Please design the plate that forms one side of a coil cradle. Its underside starts on the deck 102 mm from the cradle's middle and rises at 21 degrees. It rests on upright webs at 0, ±300, ±595, ±895 and ±1,040 mm across the cart, each 15 mm thick, and on an end wall whose outer face is 710 mm from the middle.

A rubber liner lies on top. Ten M10 screws hold it, in rows 87 and 627 mm up the slope from the plate's foot, at 0, ±505 and ±1,010 mm across. They reach 12 mm into the plate, and there is no access from below.

The coil loads it with up to 247 kN, when the cart hits an end stop, along a line 1,400 mm long. The deck is 2,200 mm wide. 80 a year.

With no access from below, the liner's screws need threads in the plate itself. At 15 mm thick it holds their full 12 mm of engagement. It is S235, which welds to webs, wall and deck; it is laser-cut and then tapped M10 in ten places.

The coil's line load is at most 247,000/1,400 = 176 N/mm. The widest pitch of the webs is 300 mm. Taken as a clamped span with 300 mm of plate working, the moment is 176 × 300²/12 = 1.3 kN m and the stress about 117 MPa.

The plate is 2,160 mm wide. This covers the outer webs and stays 20 mm inside the deck's edge on each side. It is 690 mm long up the slope, so its upper edge passes the end wall by 36 mm and leaves a ledge for the weld beneath. Both ends are cut square; a bevel would add work without adding support.

The part in build123d (millimetres):

```python
"""Slope plate, drawn flat: x runs up the slope from its foot, y across the cart from the middle, and its underside is z = 0."""

from build123d import *

HEAVY_T = 15
SLOPE_L = 690
LINER_DROP = 28
LINER_ROWS, LINER_PITCH = (115, 655), 505  # the liner's screws, from the liner's lower edge, which lies LINER_DROP below the plate's foot along the slope, and across
CRADLE_WALL_W = 2160


def both_sides(values):
    return sorted({s * v for v in values for s in (-1, 1)})


LINER_HOLES = [(x, y) for x in LINER_ROWS for y in both_sides([0, LINER_PITCH, 2 * LINER_PITCH])]
SLOPE_HOLES = [(x - LINER_DROP, y) for x, y in LINER_HOLES]

with BuildPart() as slope:
    Box(SLOPE_L, CRADLE_WALL_W, HEAVY_T, align=(Align.MIN, Align.CENTER, Align.MIN))
    with Locations(*SLOPE_HOLES):
        Hole(5)

result = slope.part
```
